- Two steel side plates, 284 mm apart between their inner faces, form a mower's swing frame. This piece joins them.
- Datum: the piece's own centre; Z runs from plate to plate, X away from the mower's deck, Y up.
- The frame's pivot axis lies at X −46, Y −7, and the wheel axle at X 35, Y −7.
- Only one plate is held by the height actuator: 1000 N on a lever of up to 183 mm. With one wheel off the ground, all 183 N m must cross to the other plate.
- Two motor cables, 9 mm thick, run along X at Y −7, Z ±104.5. Their round 12 mm plugs must pass first, and a bushing is fitted round each cable afterwards.
- Cable glands reach in to X 19.5 at those two places.
- Wet grass, mud; 120 needed yearly.

This is a torsion member, so it wants a closed section. A 35 mm square tube with 2 mm walls encloses 33 × 33 mm, and 183 N m gives 183,000/(2 × 1089 × 2) = 42 MPa. It twists about half a degree over its length. An open channel of the same sheet would be far softer. S235 is ample and welds easily to steel plates.

The tube is bought as stock and sawn square to 284 mm, which sets the distance between the plates. Its flat faces also give the cables a clean way through: two 13 mm holes cross both walls at Z ±104.5, just wide enough for the 12 mm plugs. They sit 7 mm below centre, in line with the cables, and still end inside the flat of the wall. The low stress leaves margin for them. The face at X 17.5 stays 2 mm clear of the glands. A 5 mm hole in one wall vents the tube, but doesn't drain it: its lower edge lies 19 mm above the tube's floor, and the bushings fill the cable holes. With the vent alone, water that gets in would stand there and rust the bare inside, so a second 5 mm hole goes through the bottom wall at X 0, Z 0. The torsion makes about 4 × 42 = 168 MPa at its edge, under the 235 of S235. It lies at mid-width because the frame tilts either way with the cutting height; near the ends of that travel some water stays in the lower corner until the frame comes level again.

The model, in CadQuery:

```python
"""Crossbar."""

import cadquery as cq

PLATE_T, PLATE_X = 10, 152  # side plates: thickness, outer face
BAR, BAR_WALL, BAR_R, BAR_AT = 35, 2, 3, (46, 7)  # square crossbar
BAR_VENT_D, BAR_VENT_AT = 5, (-25, 6)
BAR_DRAIN_D = 5  # in the middle of the bottom wall
SLEEVE_D = 13
GLAND_AT = 47.5
BAR_L = 2 * (PLATE_X - PLATE_T)
SLEEVE_HOLES = [(-BAR_AT[1], side * (PLATE_X - GLAND_AT)) for side in (-1, 1)]

side_wall = cq.Workplane("YZ", origin=(BAR / 2, 0, 0))
bottom_wall = cq.Workplane("XZ", origin=(0, -BAR / 2, 0))

bar = (
    cq.Workplane("XY")
    .box(BAR, BAR, BAR_L)
    .edges("|Z")
    .fillet(BAR_R)
    .faces("<Z or >Z")
    .shell(-BAR_WALL)
    .copyWorkplane(side_wall)
    .pushPoints([(BAR_VENT_AT[1], -BAR_VENT_AT[0])])
    .circle(BAR_VENT_D / 2)  # vents the welded tube
    .cutBlind(-BAR_WALL)
    .copyWorkplane(bottom_wall)
    .circle(BAR_DRAIN_D / 2)  # drains it: this plane faces down
    .cutBlind(-BAR_WALL)
    .copyWorkplane(side_wall)
    .pushPoints(SLEEVE_HOLES)
    .hole(SLEEVE_D)
)

result = bar
```
